- Floor of a tote robot's welded chassis; it also holds the feet of the body shells. 600 a year, indoors.
- x, y from the drive axle's middle, z from the floor; underside at z 20.
- Skirts' inside: ends R325.7, corners R87.7, flanks y ±223.7, narrowing 0.7°.
- Walls 3.42 thick, inner faces y ±178; tongues at x ±(125–155).
- Tyres 170 × 40, from y ±185 outward, axle z 85.
- Castors sweep 47 around (±227, ±145.2).
- Shells, 3.5 thick: M5 at x ±105, ±193, z 54.
- Battery hatch, 3.42 thick: M4 at (309, ±107), z 37, turned 16.6°.
- Window pane 68 × 110 × 3, central, flush below.
- M4 mounts: three drives, (±40, ±25) diagonals about x −120, y 0 and ±72; camera (−51, ±10); pane frame (0, ±64); battery, 5.4 kg, (304, ±77); buffers (85, ±168.9) and (−168, ±168.9).
- Drives, camera and frame must be released from below.

One sheet can be floor and shell mount if its edges turn up. I use 3.42 mm S235: it welds to walls and skirts, and bends at an inner radius of one thickness. It is laser-cut, bent, then drilled in a jig.

Eight tabs, 18 mm wide and up to z 62, stand 0.15 mm inside the shells and take M5 clinch nuts. Two lower tabs take the hatch's M4 screws. Each root has 4 mm of relief on both sides, so the bend doesn't tear the floor.

Mortises 0.3 mm larger than the walls' tongues locate the walls for welding. The castor openings are 98 mm across, 2 mm clear of the sweep, and leave about 7 mm of land at the edge. The tyre openings start 1.5 mm inboard of the tyres.

Drives, camera and pane frame are screwed from below through countersinks 2.2 mm deep, so their heads stay flush. Battery and buffer holes are tapped M4. The pane's opening leaves 0.5 mm all round.

CAD program (CadQuery, mm):

```python
"""Base plate. Floor of the chassis, with tabs for the shells and the hatch. Drives, camera and pane frame are screwed from below, so that they come off with the robot's lift in place above them; battery and buffers are screwed in from above"""

import math
import cadquery as cq

THIN = 2.28
SHEET = 3.42
PLATE = 9.53
CLEAR = {3: 3.4, 4: 4.5, 5: 5.5, 6: 6.6}
SUNK_HEAD = 2.24  # ISO 10642, times the thread
END_PLAY = 0.3
CLINCH = {4: (5.4, 7.9, 2), 5: (6.4, 8.7, 2), 6: (8.7, 11, 4)}  # self-clinching nuts: hole in the sheet, body, height
END_R, HALF_W, CORNER_R, TAPER = 328, 226, 90, 0.7  # the ends lie on the turning circle; the taper is the shells' draft
BLEND = 3  # straight between the two rolled radii of a skirt
FLOOR_Z, SKIRT_TOP = 20, 46
BASE_Z = FLOOR_Z + SHEET
HATCH_ARC, HATCH_END, HATCH_IN, HATCH_GAP, HATCH_SCREW = 95, 26, 1, 0.5, (14, 37)  # the battery's hatch in the rear skirt
SHELL_T = 3.5
ARCH_R = 90
FOOT_SCREW_X = (105, 193)
FOOT_SCREW_Z = 54
TAB_W, TAB_TOP, TAB_GAP, RELIEF = 18, 62, 0.15, 4
WALL_Y = 178
WALL_TENON = (125, 155)
CASTOR_X = 227
CASTOR_WELL = 98
TYRE_IN = 185
ROCKER_TAIL = 85
ROCKER_WASHER = (17, 30, 3)
BEAM_W = 38
SPRING_X = -168
BUSH_WALL = 1
BATTERY = (256, 180, 66)
BATTERY_X = 167
BATTERY_FLANGE = (16, 4)
BATTERY_SCREW_Y = 77
DRIVE_X = -120
DRIVE_Y = (-72, 0, 72)
DRIVE_HOLES = (80, 50)
CAMERA_FOOT = (-51, 20)
PANE = (68, 110)
PANE_PLAY = 0.5
PANE_FRAME_HOLES = 128
PLATE_CORNER = 3


def sin(degrees):
    return math.sin(math.radians(degrees))


def cos(degrees):
    return math.cos(math.radians(degrees))


ROCKER_Y = WALL_Y - ROCKER_WASHER[2] - END_PLAY - BUSH_WALL
ROCKER_MID, BEAM_IN = ROCKER_Y - PLATE / 2, ROCKER_Y - PLATE - BEAM_W
CASTOR_Y = BEAM_IN + BEAM_W / 2
NOSE_ANGLE = math.degrees(math.asin((HALF_W * cos(TAPER) - CORNER_R) / math.hypot(END_R - CORNER_R, BLEND)) - math.atan(BLEND / (END_R - CORNER_R))) - TAPER
NOSE_RUN, CORNER_RUN = END_R * math.radians(NOSE_ANGLE), CORNER_R * math.radians(90 - TAPER - NOSE_ANGLE)
CURVED_RUN = NOSE_RUN + BLEND + CORNER_RUN
SIDES = (-1, 1)


def grid(dx, dy, x=0, y=0):
    return [(x + a * dx / 2, y + b * dy / 2) for a in SIDES for b in SIDES]


def plan(run):
    """The outline, so far along it from the middle of an end: distance from the axle, y, and the angle of its normal."""
    nose = math.degrees(min(abs(run), NOSE_RUN) / END_R)
    blend = min(max(abs(run) - NOSE_RUN, 0), BLEND)
    angle = nose + math.degrees(min(max(abs(run) - NOSE_RUN - BLEND, 0), CORNER_RUN) / CORNER_R)
    side = max(abs(run) - CURVED_RUN, 0)
    along = (END_R - CORNER_R) * cos(nose) - blend * sin(nose) + CORNER_R * cos(angle) - side * sin(angle)
    across = (END_R - CORNER_R) * sin(nose) + blend * cos(nose) + CORNER_R * sin(angle) + side * cos(angle)
    return along, math.copysign(across, run), math.copysign(angle, run)


def run_at(x):
    """How far along the outline the flank lies so far from the axle."""
    return CURVED_RUN + (plan(CURVED_RUN)[0] - x) / cos(TAPER)


def spot(end, run, inset):
    along, across, angle = plan(run)
    return end * (along - inset * cos(angle)), across - inset * sin(angle)


def on_outline(end, run, inset):
    """A plane on the outline whose z looks outward and whose y looks up."""
    angle = plan(run)[2]
    x, y = spot(end, run, inset)
    return cq.Plane((x, y, 0), (-sin(angle), end * cos(angle), 0), (end * cos(angle), sin(angle), 0))


def hatch_end(side, along=0, deep=0):
    """A plane so far along a flat end of the battery's hatch, and so deep under its face."""
    flat = on_outline(1, side * HATCH_ARC, HATCH_IN + deep)
    return cq.Plane(flat.toWorldCoords((side * along, 0)), flat.xDir, flat.zDir)


def hatch_spot(side, along, deep):
    return hatch_end(side, along, deep).origin.toTuple()[:2]


DRIVE_SCREWS = [p for y in DRIVE_Y for p in grid(*DRIVE_HOLES, DRIVE_X, y)[::3]]
CAMERA_SCREWS = [(CAMERA_FOOT[0], s * CAMERA_FOOT[1] / 2) for s in SIDES]
PANE_FRAME_SCREWS = [(0, s * PANE_FRAME_HOLES / 2) for s in SIDES]
BATTERY_SCREWS = [(BATTERY_X + (BATTERY[0] + BATTERY_FLANGE[0]) / 2 + 1, s * BATTERY_SCREW_Y) for s in SIDES]
CASTORS = grid(2 * CASTOR_X, 2 * CASTOR_Y)
ROCKER_BUFFERS, SPRING_PLACES = ([(x, s * ROCKER_MID) for s in SIDES] for x in (ROCKER_TAIL, SPRING_X))

tabs = [(on_outline(end, s * run_at(x), SHELL_T + TAB_GAP), TAB_TOP, FOOT_SCREW_Z, 5) for end in SIDES for s in SIDES for x in FOOT_SCREW_X]
tabs += [(hatch_end(s, HATCH_SCREW[0], SHEET), SKIRT_TOP, HATCH_SCREW[1], 4) for s in SIDES]
root = 2 * SHEET + 3

# the flanks end inside the wheel arches, which are cut out below
flank = run_at(ARCH_R / 2)
corner_mid = CURVED_RUN - CORNER_RUN / 2
plate = cq.Workplane("XY", origin=(0, 0, FLOOR_Z)).moveTo(*spot(-1, -flank, THIN))
for end in (1, -1):
    plate = (
        plate.lineTo(*spot(end, -end * flank, THIN))
        .lineTo(*spot(end, -end * CURVED_RUN, THIN))
        .threePointArc(spot(end, -end * corner_mid, THIN), spot(end, -end * (NOSE_RUN + BLEND), THIN))
        .lineTo(*spot(end, -end * NOSE_RUN, THIN))
        .threePointArc(spot(end, 0, THIN), spot(end, end * NOSE_RUN, THIN))
        .lineTo(*spot(end, end * (NOSE_RUN + BLEND), THIN))
        .threePointArc(spot(end, end * corner_mid, THIN), spot(end, end * CURVED_RUN, THIN))
        .lineTo(*spot(end, end * flank, THIN))
    )
plate = plate.close().extrude(SHEET)

# the hatch: an arc with flat ends
outer, inner, flat_end = -5, SHEET + HATCH_GAP, HATCH_END + HATCH_GAP
plate = (
    plate.moveTo(*hatch_spot(-1, flat_end, outer))
    .lineTo(*hatch_spot(-1, 0, outer))
    .threePointArc(spot(1, 0, HATCH_IN + outer), hatch_spot(1, 0, outer))
    .lineTo(*hatch_spot(1, flat_end, outer))
    .lineTo(*hatch_spot(1, flat_end, inner))
    .lineTo(*hatch_spot(1, 0, inner))
    .threePointArc(spot(1, 0, HATCH_IN + inner), hatch_spot(-1, 0, inner))
    .lineTo(*hatch_spot(-1, flat_end, inner))
    .close()
    .cutBlind(SHEET)
)

arches = (
    cq.Workplane("XY", origin=(0, 0, FLOOR_Z))
    .pushPoints([(0, s * (TYRE_IN - 1.5 + 40)) for s in SIDES])
    .box(2 * ARCH_R - 2, 80, 4 * SHEET)
    .edges("|Z")
    .fillet(4)
)
pane = (
    cq.Workplane("XY", origin=(0, 0, FLOOR_Z))
    .box(PANE[0] + 2 * PANE_PLAY, PANE[1] + 2 * PANE_PLAY, 4 * SHEET)
    .edges("|Z")
    .fillet(PLATE_CORNER)
)
plate = (
    plate.cut(arches)
    .pushPoints(CASTORS)
    .circle(CASTOR_WELL / 2)
    .cutBlind(SHEET)
    .pushPoints(grid(sum(WALL_TENON), 2 * WALL_Y + SHEET))  # mortises for the walls
    .rect(WALL_TENON[1] - WALL_TENON[0] + 0.3, SHEET + 0.3)
    .cutBlind(SHEET)
    .cut(pane)
)

for tab, *_ in tabs:
    plate = plate.cut(cq.Workplane(tab).center(0, FLOOR_Z).box(TAB_W + 2 * RELIEF, 4 * SHEET, 2 * root))

# the inner bend radius is one thickness
for tab, top, screw_z, thread in tabs:
    bracket = (
        cq.Workplane(cq.Plane(tab.origin, tab.zDir, tab.xDir * -1))
        .moveTo(-root - 1, FLOOR_Z)
        .lineTo(-2 * SHEET, FLOOR_Z)
        .tangentArcPoint((2 * SHEET, 2 * SHEET))
        .lineTo(0, top)
        .lineTo(-SHEET, top)
        .lineTo(-SHEET, BASE_Z + SHEET)
        .tangentArcPoint((-SHEET, -SHEET))
        .lineTo(-root - 1, BASE_Z)
        .close()
        .extrude(TAB_W / 2, both=True)
        .copyWorkplane(cq.Workplane(tab))
        .pushPoints([(0, screw_z)])
        .hole(CLINCH[thread][0])
    )
    plate = plate.union(bracket)

plate = (
    plate.copyWorkplane(cq.Workplane("XY", origin=(0, 0, BASE_Z)))
    .pushPoints(ROCKER_BUFFERS + SPRING_PLACES + BATTERY_SCREWS)
    .hole(4)
)

# seen from below, y is reversed
plate = (
    plate.copyWorkplane(cq.Workplane(cq.Plane((0, 0, FLOOR_Z), (1, 0, 0), (0, 0, -1))))
    .pushPoints([(x, -y) for x, y in DRIVE_SCREWS + CAMERA_SCREWS + PANE_FRAME_SCREWS])
    .cskHole(CLEAR[4], SUNK_HEAD * 4, 90)
)

result = plate
```
